This is the rear half of a toy robot's backpack, holding four AAA cells in series. Axes from the wheel axle: x across, y up, z rearward. 100,000 a year.

- Front half: meets it at z 28, x ±25, y 22 to 93. Four 4.4 mm spigots, bored 1.75 and 1 mm high, stand at x ±19.5, y 26.8 and 88.2; their spacing scatters by 0.18 mm.
- Circuit board: parts reach z 29.
- Cells: 10.5 × 44.5 mm, upright, alternating. A reversed cell must not make contact.
- Contacts: 0.3 mm plates, 10.3 high, with a leg 7.6 wide at each cell end and a 2.4 mm tab on it to bend over; three plates link two cells. Springs at the minus ends are 5.5 mm wide and push up to 3.7 N.
- Door: 1.5 mm thick, two 5 mm hooks at x ±8, y 29; its M2 screw at (0, 86.8) needs metal thread.
- Tail: hangs below, its top wall, y 20.4 to 21.9, slotted 5.1 mm wide from z 28 to 38. It can push up with 32 N.

Cells, contacts, door and tail all meet here, so one ABS injection moulding holds them in place.

The bay's floor is at z 31.1 and 1.2 mm thick, which clears the board's parts by 0.9 mm. Each contact leg slides down a T-slot in the end wall, and its tab bends over under the floor: no screws, no glue. At a plus end the slot's lips stand 4.4 mm apart and the contact lies sunk behind them. A cell's pip reaches it and its flat end can't. Plus and minus signs are moulded in the floor.

Screws sit in corner wells. Their sockets are 0.3 mm wider than the spigots, since a close fit on all four would bind with that scatter.

A boss takes a brass M2 insert from behind, so the screw draws it against a shoulder. A T-shaped lug underneath carries the tail.

The mould halves form the hook pockets. The label pockets in the sunk side panels need two slides; the panels themselves run out to the rear.

The model, in CadQuery:

```python
"""Battery case."""

import math
import cadquery as cq

WALL = 1.5
RIB = 1.2
DRAFT = 0.7
CORNER = WALL / 2
PLAY = 0.1                      # a side, in moulded running fits
SPIGOT = 1
SCREW_CLEAR = 2.5
SCREW_WELL = 4.7
BOSS_D = 4.4
CAPTIVE_D = 2
CAPTIVE_L = 6
GATE_NICK, GATE_NICK_W = 0.5, 3.4               # beside the battery door: room for its gate's stub
INSERT_D, INSERT_L, INSERT_BOSS = 3, 3, 5.6     # M2 brass inserts
DOOR_GAP = 0.15
HOOKS_X = (-8, 8)
HOOK_W = 5
HOOK_L = 1.5
PACK_W, PACK_BOTTOM, PACK_TOP, PACK_SEAM, PACK_BACK = 25, 22, 93, 28, 43.3
PACK = [(-PACK_W, PACK_BOTTOM, 2), (PACK_W, PACK_BOTTOM, 2), (PACK_W, PACK_TOP, 2), (-PACK_W, PACK_TOP, 2)]
PACK_BEVEL, PACK_REAR = 39.5, [(-24.4, 27, 2), (24.4, 27, 2), (24.4, 90, 2), (-24.4, 90, 2)]
PACK_PANEL, PACK_PANEL_DEPTH = [(31, 31, 0.6), (83, 31, 9), (83, 46), (31, 46)], 0.45       # (y, z)
LABEL_Z, LABEL_Y, LABEL_W = 36.6, (33, 66), 5.4
CELLS_X = (-16.5, -5.5, 5.5, 16.5)
CELL_Y = 57.5
CELL_Z = 36.4
BAY_W, BAY_L, BAY_FLOOR, BAY_WALL, CASE_ROOF, LID_Z = 22.2, 25, 31.1, 1.5, 39.8, 41.8        # BAY_L reaches to the contacts
CASE_SCREWS = [(x, y) for x in (-19.5, 19.5) for y in (26.8, 88.2)]
CASE_ROOM = 0.3                 # round each of the four spigots, whose distance scatters by 0.18 between the mouldings
LID_SCREW, LID_HINGE = (0, 86.8), 29
STRIP_T, STRIP_BEND, CONTACT_W, CONTACT_H, LINK_H = 0.3, 0.3, 7.6, 10.3, 1.8        # cell contacts
DIMPLE_H = 0.9
TAB_W = 2.4
PLUS_GAP, MINUS_GAP, PLUS_SUNK = 4.4, 6.2, 0.5      # only a cell's pip (3.8 x 0.8) reaches between the lips at a plus contact
TAIL_LUG_Z, TAIL_LUG = (PACK_SEAM, 38), [(-5, 18.6), (5, 18.6), (5, 20.2), (2.5, 20.2), (2.5, 22.6), (-2.5, 22.6), (-2.5, 20.2), (-5, 20.2)]


def rect(x0, x1, y0, y1, r=0):
    return [(x0, y0, r), (x1, y0, r), (x1, y1, r), (x0, y1, r)]


def inset(corners, by):
    """The outline moved inward."""
    points = [cq.Vector(*c[:2]) for c in corners]
    way = math.copysign(1, sum(a.cross(b).z for a, b in zip(points, points[1:] + points[:1])))
    moved = []
    for k, corner in enumerate(corners):
        a, b = (points[k] - points[k - 1]).normalized(), (points[(k + 1) % len(points)] - points[k]).normalized()
        p = points[k] + cq.Vector(-a.y - b.y, a.x + b.x) * (way * by / (1 + a.dot(b)))
        r = corner[2] if len(corner) > 2 else 0
        moved.append((p.x, p.y, r and max(r - math.copysign(1, way * a.cross(b).z) * by, 0.2)))
    return moved


def sketch(corners, z=0, at="XY"):
    """The outline as a closed wire, with its corners rounded."""
    points = [cq.Vector(*c[:2]) for c in corners]
    path = cq.Workplane(at).workplane(offset=z)
    for k, (corner, p) in enumerate(zip(corners, points)):
        a, b = points[k - 1] - p, points[(k + 1) % len(points)] - p
        ends = [p]
        if len(corner) > 2 and corner[2]:
            half = a.getAngle(b) / 2
            run = min(corner[2] / math.tan(half), 0.48 * a.Length, 0.48 * b.Length)
            a, b = a.normalized(), b.normalized()
            ends = [p + a * run, p + (a + b).normalized() * (run * (1 - math.sin(half)) / math.cos(half)), p + b * run]
        start = ends[0]
        path = path.lineTo(start.x, start.y) if k else path.moveTo(start.x, start.y)
        if len(ends) > 1:
            path = path.threePointArc((ends[1].x, ends[1].y), (ends[2].x, ends[2].y))
    return path.close()


def slope(z0, z1, draft=DRAFT):
    return abs(z1 - z0) * math.tan(math.radians(draft))


def blend(lower, z0, upper, z1, at="XY"):
    return cq.Workplane(obj=cq.Solid.makeLoft([sketch(lower, z0, at).val(), sketch(upper, z1, at).val()], True))


def pad(corners, z0, z1, draft=DRAFT, at="XY"):
    """An extrusion that narrows from z0 to z1."""
    if not draft:
        return sketch(corners, z0, at).extrude(z1 - z0)
    return blend(corners, z0, inset(corners, slope(z0, z1, draft)), z1, at)


def rib(corners, root, tip, at="XY"):
    """An extrusion that has its outline at the tip and widens to the root."""
    return blend(inset(corners, -slope(root, tip)), root, corners, tip, at)


def softened(corners, radius):
    """The outline with no corner sharper than this."""
    return [(x, y, max([radius, *r])) for x, y, *r in corners]


def pocket(corners, mouth, floor, radius=CORNER):
    """A room that narrows upward to its floor, with all its corners rounded."""
    room = pad(softened(corners, radius + slope(mouth, floor) + 0.1), mouth, floor)
    return room.faces(">Z").edges().fillet(radius)


def rods(points, d, root, tip, draft=0):
    """Round bars that are d across at their tips."""
    way, length = cq.Vector(0, 0, math.copysign(1, tip - root)), abs(tip - root)
    bars = []
    for x, y in points:
        base = cq.Vector(x, y, root)
        if draft:
            bars.append(cq.Solid.makeCone(d / 2 + slope(root, tip, draft), d / 2, length, base, way))
        else:
            bars.append(cq.Solid.makeCylinder(d / 2, length, base, way))
    return cq.Workplane().newObject(bars)


def lead_in(points, d, mouth, way, size=0.3):
    """A chamfer on the mouth of holes that run the given way along z."""
    return rods(points, d - 0.2, mouth - 0.1 * way, mouth + (size + 0.1) * way, 45)


def wells(body, points, outside, seat, spigot, room, floor=RIB):
    """Sunk wells from the outside face to a seat, for screws; the other shell's boss enters as far as spigot, with this room."""
    way = math.copysign(1, seat - outside)
    ledge = seat - way * (floor + spigot)
    return (
        body.union(rods(points, SCREW_WELL + 2, outside + way * 0.6, seat, 0.6))
        .cut(rods(points, SCREW_WELL, outside - way * 0.1, ledge, 0.6))
        .cut(rods(points, SCREW_CLEAR, ledge, seat))
        .cut(rods(points, BOSS_D + room, seat, seat - way * spigot))
    )


def hook_pockets(door, depth):
    return [rib(rect(x - HOOK_W / 2 - 0.2, x + HOOK_W / 2 + 0.2, -HOOK_L - 0.3, WALL + 0.3), -depth, PLAY - WALL, door) for x in HOOKS_X]


def gate_nick(x, y, face, ledge):
    """Widens a door's recess at this point of the door's edge."""
    return pad(rect(x - 1, x + GATE_NICK, y - GATE_NICK_W / 2, y + GATE_NICK_W / 2, 0.3), face, ledge, 0)


def insert_seat(body, point, head, root):
    """A boss for a captive screw whose head bears at this height; the insert goes in from behind, and is drawn against a shoulder."""
    way = math.copysign(1, root - head)
    end = head + way * CAPTIVE_L
    return (
        body.union(rods([point], INSERT_BOSS, root, end, DRAFT))
        .cut(rods([point], CAPTIVE_D + 0.4, head, end))
        .cut(rods([point], INSERT_D, end, end - way * INSERT_L))
        .cut(lead_in([point], INSERT_D, end, -way))
    )


CELL_ENDS = [(x, end, end == (-1) ** k) for k, x in enumerate(CELLS_X) for end in (1, -1)]      # x, end of the bay, and whether it is the plus
LINKS = [(-11, -1), (11, -1), (0, 1)]
LID_PLANE = cq.Plane((0, LID_HINGE, PACK_BACK), (1, 0, 0), (0, 0, 1))


def lid_outline(grow=0):
    top, bottom, ear, heel = CELL_Y + BAY_L + 2.2, CELL_Y - BAY_L - 2.2, 3.2, HOOKS_X[1] + HOOK_W / 2 + 1.5
    half = [(heel, LID_HINGE, 0.5), (heel + 1.3, bottom, 0.5), (BAY_W + 0.6, bottom, 1), (BAY_W + 0.6, top, 1), (ear, top, 0.5), (ear, LID_SCREW[1] + 2.6, 1)]
    return inset(half + [(-x, y, r) for x, y, r in half[::-1]], -grow)


def side_pockets(side, reach=PACK_W + 1):
    """The sunk panel on the case's side, and the label's pocket in it."""
    label = rect(*LABEL_Y, LABEL_Z - LABEL_W / 2, LABEL_Z + LABEL_W / 2, LABEL_W / 2)
    return [pad(outline, side * reach, side * (PACK_W - depth), 0, "YZ") for outline, depth in ((PACK_PANEL, PACK_PANEL_DEPTH), (label, 0.8))]


def bay_end(x, end):
    """On the bay's floor, at a contact's back: y out of the bay."""
    return cq.Plane((x, CELL_Y + end * (BAY_L + STRIP_T), BAY_FLOOR), (end, 0, 0), (0, 0, 1))


roof, depth, slot = CASE_ROOF, LID_Z - BAY_FLOOR, STRIP_T + 2 * PLAY
lips, wall = BAY_L - DIMPLE_H - PLUS_SUNK - slope(BAY_FLOOR, CELL_Z), BAY_L + BAY_WALL

case = pad(PACK, PACK_SEAM, PACK_BEVEL)
case = case.union(blend(inset(PACK, slope(PACK_SEAM, PACK_BEVEL)), PACK_BEVEL, PACK_REAR, PACK_BACK))
case = case.cut(pocket(inset(PACK, WALL), PACK_SEAM, BAY_FLOOR - RIB))
for end, rim in ((-1, PACK_BOTTOM + WALL), (1, PACK_TOP - WALL)):
    ys = sorted((CELL_Y + end * (wall - slope(PACK_SEAM, BAY_FLOOR - RIB)), rim))
    case = case.cut(pocket(rect(-PACK_W + 2 * WALL, PACK_W - 2 * WALL, *ys), PACK_SEAM, roof))
case = case.cut(pad(lid_outline(DOOR_GAP), PACK_BACK, LID_Z, 0))
case = case.cut(gate_nick(max(x for x, *_ in lid_outline()), CELL_Y, PACK_BACK, LID_Z))
bay = rib(rect(-BAY_W + 0.1, BAY_W - 0.1, CELL_Y - lips, CELL_Y + lips), LID_Z, BAY_FLOOR)
case = case.cut(bay.faces("<Z").edges("|Y").fillet(CORNER))
for x in (-11, 0, 11):
    case = case.union(rib(rect(x - 0.55, x + 0.55, CELL_Y - 15, CELL_Y + 15), BAY_FLOOR - 0.3, BAY_FLOOR + 2.4))
for x, y in CASE_SCREWS:        # the wells stand in the corners
    xs = sorted((x - math.copysign(2.2, x), math.copysign(PACK_W - 1, x)))
    ys = sorted((CELL_Y + math.copysign(wall - 0.3, y - CELL_Y), y - math.copysign(3.8, CELL_Y - y)))
    case = case.union(rib(rect(*xs, *ys), roof, PACK_SEAM))
case = wells(case, CASE_SCREWS, roof + 0.7, PACK_SEAM, spigot=SPIGOT, room=CASE_ROOM)
case = case.cut(rods(CASE_SCREWS, SCREW_WELL + 0.3, PACK_BACK + 1, roof + 0.5, DRAFT))

# Each contact slides down a T-slot, and its tab passes through the floor; a sign in the floor shows the pole
for x, end, plus in CELL_ENDS:
    at, half, gap = bay_end(x, end), CONTACT_W / 2 + PLAY, (PLUS_GAP if plus else MINUS_GAP) / 2
    case = case.cut(rib([(-half, 0), (-half, -slot), (-gap, -slot), (-gap, -3), (gap, -3), (gap, -slot), (half, -slot), (half, 0)], depth, 0, at))
    case = case.cut(pad(rect(-TAB_W / 2 - 0.2, TAB_W / 2 + 0.2, -STRIP_T - STRIP_BEND, 0), 0, -RIB, 0, at))
    for u, v in ((2, 0.45), (0.45, 2))[:1 + plus]:
        case = case.cut(pad(rect(-u, u, -9 - v, -9 + v), 0, -0.25, 0, at))
for x, end in LINKS:
    case = case.cut(pad(rect(-2, 2, -slot - 0.1, 0.1), depth, CONTACT_H - LINK_H - 0.2, 0, bay_end(x, end)))

case = case.union(rib(rect(-2, 2, CELL_Y + wall - 0.3, LID_SCREW[1]), roof + 0.5, PACK_BACK - CAPTIVE_L))
case = insert_seat(case, LID_SCREW, PACK_BACK, roof + 0.5)
for room in hook_pockets(LID_PLANE, PACK_BACK - CASE_ROOF + CORNER):
    case = case.cut(room)
case = case.union(pad(TAIL_LUG, *TAIL_LUG_Z))
for side in (1, -1):
    for room in side_pockets(side):
        case = case.cut(room)

result = case
```
